A combat robot's screw ram has a 38 mm rod that slides in and out by 110 mm. I need the housing that stands round it on the gearbox; one a year.

Heights are from the gearbox's top face. The gearbox has a 46 mm bore, 7 mm deep, and four M4 threads on a 55 mm circle. With the ram fully out, the rod's lower end is at 116 mm and must still be held there by a plastic bush with a wiper. The bush is made to suit you and must not be drawn out by the rod.

Two magnetic switches with saddles for a 46 mm cylinder are screwed on one side, M3, at 17 and 97 mm. They sense a magnet on the rod. The lower one's 5 mm nose points down, 26.5 mm off the axis, into a notch in the gearbox midway between two of the M4 threads. An M3 breather sits opposite at 20 mm.

The ram's pull does not pass through this housing.

The switches must feel the magnet through the wall, so the housing can't be steel. I take 6061-T6, turned and bored from thick tube, which saves drilling out a solid bar.

The body is 46 mm outside, to suit the switch saddles, and 40 mm inside, 1 mm clear of the rod. That leaves a 3 mm wall, enough for six turns of the M3 threads. It rises to 116 mm, level with the rod's lower end at full stroke.

At the foot a 45.95 mm spigot centres it in the gearbox's bore, and stops 0.2 mm short of the bottom, so that the flange seats. The flange is 62 mm across and 5 mm thick, with four 4.5 mm holes and a 6 mm hole for the lower switch's nose.

The top is bored to 43 mm for the bush. A groove of 43.9 mm at the bottom of this seat takes a barb on the bush, which snaps in and holds against the wiper's drag without screws.

The part in build123d (millimetres):

```python
"""Ram guide. z points up, and the gearbox's top face is at z = 18."""

from math import cos, radians, sin
from build123d import *

CLEAR = {3: 3.4, 4: 4.5, 5: 5.5, 6: 6.6}
STROKE = 110
NUT_COLLAR = 4
MAGNET_L = 4
BUFFER_T = 5
THRUST_BEARING = (12, 32, 10)
YOKE_TOP = 18
GEAR_ROOF = -2
THRUST_LIP = 3
GUIDE_D = 46
GUIDE_BORE = 40
GUIDE_FLANGE_D = 62
GUIDE_FLANGE = 5
GUIDE_PCD = 55
GUIDE_SEAT = 43
GUIDE_BUSH_L = 10
BARB, BARB_L, BREATHER_Z = 0.3, 2, 38
REED_L = 18
REED_NOSE = (5, 13)
REED_AT = 8
REED_Y = 26.5
REED_LATE = 4


def polar(length, angle):
    return Vector(length * cos(radians(angle)), length * sin(radians(angle)))


def along(point, way):
    """Place with z along way."""
    way = Vector(way).normalized()
    return Location(Plane(point, x_dir=Vector(0, 0, 1) if abs(way.Z) < 0.01 else Vector(0, 1, 0).cross(way), z_dir=way))


def turned(profile):
    """A round piece about z from its half section of (diameter, z)."""
    with BuildPart() as body:
        with BuildSketch(Plane.XZ):
            Polygon(*[(d / 2, z) for d, z in profile], align=None)
        revolve(axis=Axis.Z)
    return body.part


SIDES = (-1, 1)
THRUST_TOP = GEAR_ROOF + THRUST_BEARING[2]
GUIDE_BOLTS = [polar(GUIDE_PCD / 2, 45 + 90 * k) for k in range(4)]
GUIDE_FLOOR = THRUST_TOP + THRUST_LIP
NUT_HOME = GUIDE_FLOOR + BUFFER_T
GUIDE_TOP = NUT_HOME + STROKE + NUT_COLLAR + MAGNET_L


def groove(z0, z1, inside, outside):
    return turned([(inside, z0), (outside, z0), (outside, z1), (inside, z1)])


GUIDE_PROFILE = [(GUIDE_BORE, GUIDE_FLOOR + 0.2), (GUIDE_D - 1, GUIDE_FLOOR + 0.2), (GUIDE_D - 0.05, GUIDE_FLOOR + 0.7), (GUIDE_D - 0.05, YOKE_TOP), (GUIDE_FLANGE_D, YOKE_TOP), (GUIDE_FLANGE_D, YOKE_TOP + GUIDE_FLANGE), (GUIDE_D, YOKE_TOP + GUIDE_FLANGE),
                 (GUIDE_D, GUIDE_TOP), (GUIDE_SEAT + 0.6, GUIDE_TOP), (GUIDE_SEAT, GUIDE_TOP - 0.3), (GUIDE_SEAT, GUIDE_TOP - GUIDE_BUSH_L - 0.5), (GUIDE_BORE, GUIDE_TOP - GUIDE_BUSH_L - 0.5)]
BARB_GROOVE = (GUIDE_TOP - GUIDE_BUSH_L - 0.5, GUIDE_TOP - GUIDE_BUSH_L + BARB_L + 0.2, GUIDE_SEAT + 3 * BARB)
REED_Z = [NUT_HOME + NUT_COLLAR + MAGNET_L / 2 + travel - s * (REED_AT + REED_L / 2) for travel, s in zip((-REED_LATE, STROKE), SIDES)]
REED_SEATS = [Location(Plane((0, GUIDE_D / 2, z), x_dir=(0, 0, s), z_dir=(0, 1, 0))) for s, z in zip(SIDES, REED_Z)]
BREATHER = along((0, -GUIDE_D / 2, BREATHER_Z), (0, -1, 0))

with BuildPart() as guide:
    add(turned(GUIDE_PROFILE))
    with Locations(*[Pos(p.X, p.Y, YOKE_TOP + GUIDE_FLANGE) for p in GUIDE_BOLTS]):
        Hole(CLEAR[4] / 2, GUIDE_FLANGE)
    with Locations((0, REED_Y, YOKE_TOP + GUIDE_FLANGE)):
        Hole((REED_NOSE[0] + 1) / 2, GUIDE_FLANGE)  # for the lower switch's nose
    with Locations(*REED_SEATS, BREATHER):
        Hole(3 / 2, 5)
    add(groove(*BARB_GROOVE[:2], GUIDE_BORE, BARB_GROOVE[2]), mode=Mode.SUBTRACT)

result = guide.part
```
